A video radio on a drone's tail is closed from behind by this lid, which also has to let out about 1 W of heat and leave the charging socket usable outdoors. Taking the middle of the case's open rim as the datum, the rim is 29 x 21.4 mm with 4.8 mm corners and 0.8 mm walls; four screws with 2.7 mm heads are driven from behind, lid in place, at 11 mm to each side and 7 mm above and below; cooling fins 12.6 mm wide and 12.2 mm high, centred 2.2 mm up, end 2.7 mm behind the rim. The USB-C socket, 8.94 x 3.2 mm and centred 7 mm down, ends 2.9 mm behind it, and each side wall shares with the case a square antenna neck of 2.2 mm, with a 3.2 mm square flange inside and outside the wall, centred on the rim plane 1.8 mm down; 500,000 a year.

Fins and socket both end nearly 3 mm behind the rim, so the lid is 2.8 mm deep and both come out about flush with its back. An opening of 13.2 x 12.8 mm bares the fins to the air behind the lid; behind a closed wall their heat would stay in the case. Only their last 0.7 mm stands in the opening, though. The rest of their length lies inside, so part of the heat still warms the case.

Every plug pushes sideways on the socket. A collar inside the lid surrounds its mouth with 0.13 mm of play, which the draft narrows to 0.09 mm at the lid's back. The solder joints carry the push until the socket has leaned that far; the collar takes what comes on top.

Four 3 mm holes pass screws and driver, so the radio comes off the drone without opening the case. Half of each antenna's square socket is cut into the side walls, 1.15 mm deep. Once lid and case are joined, the neck can neither turn nor pull out.

Two tongues, 12 mm wide, reach 0.8 mm into the case along its upper and lower walls and line up the rims for bonding, but only up and down. Sideways a jig has to hold the lid until the bond has set, or the socket would have to do so through its collar. PA6 with 0.8 mm walls suits a two-plate mould, as every opening faces front or back.

The model, in build123d:

```python
"""Transceiver lid.

The middle of the case's open rim lies at x = 0, y = 75, z = 19.8; +y points backward and +z up.
"""

import math
from build123d import *

WALL = 0.8
DRAFT = 1.0
SIDES = (1, -1)  # left, right
HEAD_BORE = 3.0
TAIL_BOSS_X = 11
TAIL_BOSS_Z = (12.8, 26.8)
PCB = 0.8
PORT_Z = 19.4
RADIO_CHIP_Z = 22
COOLER = 13.8
USB_Z, USB = PORT_Z + PCB + 1.65, (8.94, 3.2)  # USB-C receptacle shell
CASE, CASE_Z, CASE_Y = (29, 21.4, 4.8), 19.8, (67, 75, 77.8)  # front, seam, back
CHARGE_Z = 12.8
ANTENNA_FOOT = (16.6, CASE_Y[1], 18)
TRUNNION_D = 2.2


def outline(points, radius=0.0):
    """A flat face through points, with rounded corners."""
    with BuildSketch() as sketch:
        Polygon(*points, align=None)
        if radius:
            fillet(sketch.vertices(), radius)
    return sketch.face()


def rounded(x, y, radius=0.0):
    """A rectangle over the spans x and y."""
    return outline([(x[0], y[0]), (x[1], y[0]), (x[1], y[1]), (x[0], y[1])], radius)


def about(middle, size):
    return middle - size / 2, middle + size / 2


def prism(face, start, end, draft=0.0, along="z"):
    """The face drawn from start to end along an axis, narrowing by draft. Along y the face is in x and z, along x in y and z."""
    face = face if face.normal_at().Z > 0 else -face
    solid = Solid.extrude(face, Vector(0, 0, abs(end - start)))
    if draft:
        solid = solid.draft([side for side in solid.faces() if abs(side.normal_at().Z) < 0.5], Plane.XY, draft)
    if (end < start) != (along == "y"):
        solid = solid.mirror(Plane.XY)
    plane = {"z": Plane.XY.offset(start), "y": Plane.XZ.offset(-start), "x": Plane.YZ.offset(start)}[along]
    return solid.moved(plane.location)


def peg(at, d, start, end, draft=0.0, along="z"):
    """A round pin that narrows from start to end."""
    height, way = abs(end - start), math.copysign(1, end - start)
    origin, axis = {"z": ((*at, start), (0, 0, way)), "y": ((at[0], start, at[1]), (0, way, 0)), "x": ((start, *at), (way, 0, 0))}[along]
    plane = Plane(origin, z_dir=axis)
    if draft:
        return Solid.make_cone(d / 2, d / 2 - height * math.tan(math.radians(draft)), height, plane)
    return Solid.make_cylinder(d / 2, height, plane)


def usb_outline(grow=0.0, z=USB_Z):
    with BuildSketch() as slot:
        with Locations((0, z)):
            SlotOverall(USB[0] + 2 * grow, USB[1] + 2 * grow)
    return slot.face()


def case_outline(inset=0.0):
    return rounded(about(0, CASE[0] - 2 * inset), about(CASE_Z, CASE[1] - 2 * inset), CASE[2] - inset)


TAIL_SCREWS = [(side * TAIL_BOSS_X, z) for z in TAIL_BOSS_Z for side in SIDES]


def antenna_neck(grow=0.0):
    """Square, so that the rod keeps its slant."""
    return rounded(*(about(middle, TRUNNION_D + 2 * grow) for middle in ANTENNA_FOOT[1:]), 0.3)


def case_half(end):
    """A shell from the seam to one end, with half of each antenna's socket."""
    seam, way = CASE_Y[1], math.copysign(1, end - CASE_Y[1])
    with BuildPart() as half:
        add(prism(case_outline(), seam, end, 1.5, "y"))
        fillet(half.faces().sort_by(Axis.Y)[-1 if way > 0 else 0].edges(), 1.4)
        with BuildPart(mode=Mode.SUBTRACT) as room:
            add(prism(case_outline(WALL), seam, end - way * WALL, 1.5, "y"))
            fillet(room.faces().sort_by(Axis.Y)[-1 if way > 0 else 0].edges(), 0.6)
        add(prism(antenna_neck(0.05), -20, 20, along="x"), mode=Mode.SUBTRACT)
    return half.part


with BuildPart() as lid:
    add(case_half(CASE_Y[2]))
    for side in SIDES:
        rim = CASE_Z + side * (CASE[1] / 2 - WALL)
        add(prism(outline([(CASE_Y[2] - 0.5, rim - side * 0.8), (CASE_Y[2] - 0.5, rim + side * 0.1),
                           (CASE_Y[1] + 0.1, rim + side * 0.1), (CASE_Y[1] + 0.1, rim - side * 0.1),
                           (CASE_Y[1] - 0.8, rim - side * 0.15), (CASE_Y[1] - 0.8, rim - side * 0.8)]), -6, 6, along="x"))
    add([peg(at, HEAD_BORE, CASE_Y[1], CASE_Y[2] + 1, along="y") for at in TAIL_SCREWS], mode=Mode.SUBTRACT)
    # the opening for the cooler's fins, and a collar that braces the charging socket's mouth
    add(prism(usb_outline(0.9, CHARGE_Z), CASE_Y[2] - 0.5, CASE_Y[1] + 0.6, DRAFT, "y"))
    add(prism(rounded(about(0, COOLER - 0.6), about(RADIO_CHIP_Z, COOLER - 1), 0.6), CASE_Y[2] + 0.1, CASE_Y[2] - WALL - 0.1, 3, "y"),
        mode=Mode.SUBTRACT)
    add(prism(usb_outline(0.14, CHARGE_Z), CASE_Y[1], CASE_Y[2] + 0.1, DRAFT, "y"), mode=Mode.SUBTRACT)

result = lid.part
```
